We need hands for a small dancing doll whose head is 19 mm wide: two per doll, 400 a year. Each goes on the end of a 1.2 mm wire, which enters 7.5 mm along the forearm, and comes out of a sleeve whose opening is about 12 × 19 mm. The forearm's end stays inside the sleeve.

Both hands point forward with the thumb uppermost. One of them carries a card fan of under 2 g on a 2.5 mm ribbon, looped round it about 18 mm from the wire's entry and held by a dab of glue.

The hands show, so they must read as hands from a metre away, in flesh colour. They turn with the doll and may be knocked by children's fingers. If one pattern can serve for left and right, so much the better.

With the thumb on top and the fingers forward, left and right differ only in which face is the palm. So I make both faces alike, and one shape serves for all 400.

The piece is 22 mm long, forearm included. From the wrist on it measures about 9 mm, which is small beside a 19 mm head, as dolls' hands often are. It is carved from maple on the router, from both sides. Maple is dense and fine-grained enough to hold details of this size. The thumb is a low swelling on the upper edge, and the fingers are marked by shallow grooves about 0.13 mm deep. At this scale the paint does the rest, and no separate finger is there to snap off.

The forearm end is about 5.2 × 4.9 mm. It takes a socket of 1.25 mm, 8 mm deep, and keeps about 1.8 mm of wood round the glued wire. The hand narrows at the wrist and widens again at the palm. The socket is drilled in a jig before painting.

The model, in CadQuery:

```python
"""Girl hand. The origin is at the wire's entry; z runs to the fingertips and x to the thumb, which is uppermost on the doll."""

import math
import cadquery as cq


def sin(angle):
    return math.sin(math.radians(angle))


def cos(angle):
    return math.cos(math.radians(angle))


SLIP = 0.05  # the socket is this much wider than the glued wire
ARM_WIRE_D = 1.2
ARM_SOCKET = 8


def dome(row, depth):
    """Rows that close a pad beyond this row."""
    z, x0, x1, y0, y1, full = row
    x, y = (x0 + x1) / 2, (y0 + y1) / 2
    return [(z + depth * math.sqrt(1 - f * f), x + (x0 - x) * f, x + (x1 - x) * f, y + (y0 - y) * f, y + (y1 - y) * f, full)
            for f in (1, 0.95, 0.8, 0.6, 0.35, 0.08)]


ROWS = ((0, -3.2, 3.2, -3, 3, 2), (8, -3.3, 3.3, -3, 3, 2), (15.5, -2.4, 2.4, -2.3, 2.3, 2),
        (19.5, -3.1, 3.1, -2.1, 2.1, 2.4), *dome((23, -3, 3, -1.9, 1.9, 2.4), 4))
FOLDS = ((90, 20.5, 30, 1.6, 1), *((angle, 24.5, 9, 2.5, -0.25) for angle in (-22, 22, 158, 202)))
STEP = 1
AROUND = 32
SIZE = 0.82


def runs(rows):
    """The distance along the outline at each row, and slopes that never overshoot."""
    steps = [math.hypot(b[0] - a[0], max(abs(v - u) for u, v in zip(a[1:5], b[1:5]))) for a, b in zip(rows, rows[1:])]
    rates = [[(v - u) / step for u, v in zip(a, b)] for a, b, step in zip(rows, rows[1:], steps)]
    slopes = [rates[0], *([2 * p * q / (p + q) if p * q > 0 else 0 for p, q in zip(a, b)] for a, b in zip(rates, rates[1:])), rates[-1]]
    along = [0]
    for step in steps:
        along.append(along[-1] + step)
    return along, slopes


def row_at(rows, run):
    along, slopes = runs(rows)
    k = min(max(sum(s <= run for s in along) - 1, 0), len(rows) - 2)
    step = along[k + 1] - along[k]
    t = (run - along[k]) / step
    return [(1 + 2 * t) * (1 - t) ** 2 * a + t * (1 - t) ** 2 * step * p + t * t * (3 - 2 * t) * b + t * t * (t - 1) * step * q
            for a, b, p, q in zip(rows[k], rows[k + 1], slopes[k], slopes[k + 1])]


def pad_point(row, angle):
    z, x0, x1, y0, y1, full = row
    reach = (abs(sin(angle)) ** full + abs(cos(angle)) ** full) ** (-1 / full)
    x, y = (x1 - x0) / 2 * reach * sin(angle), (y0 - y1) / 2 * reach * cos(angle)
    relief = sum(height * math.exp(-(((angle - at + 180) % 360 - 180) / width) ** 2 - ((z - level) / length) ** 2)
                 for at, level, width, length, height in FOLDS if abs(z - level) < 4 * length)
    swell = 1 + relief / max(math.hypot(x, y), (x1 - x0) / 2, 3)
    return cq.Vector((x0 + x1) / 2 + x * swell, (y0 + y1) / 2 + y * swell, z) * SIZE


def skin():
    """The pad as a loft."""
    length = runs(ROWS)[0][-1]
    count = math.ceil(length / STEP)
    angles = [180 + 360 * k / AROUND for k in range(AROUND)]
    sections = []
    for k in range(count + 1):
        row = row_at(ROWS, length * k / count)
        points = [pad_point(row, angle) for angle in angles]
        edge = cq.Edge.makeSpline(points, periodic=True, parameters=list(range(AROUND + 1)))
        sections.append(cq.Wire.assembleEdges([edge]))
    return cq.Solid.makeLoft(sections)


wrist_socket = cq.Workplane("XY").circle((ARM_WIRE_D + SLIP) / 2).extrude(ARM_SOCKET)

result = cq.Workplane(obj=skin()).cut(wrist_socket)
```
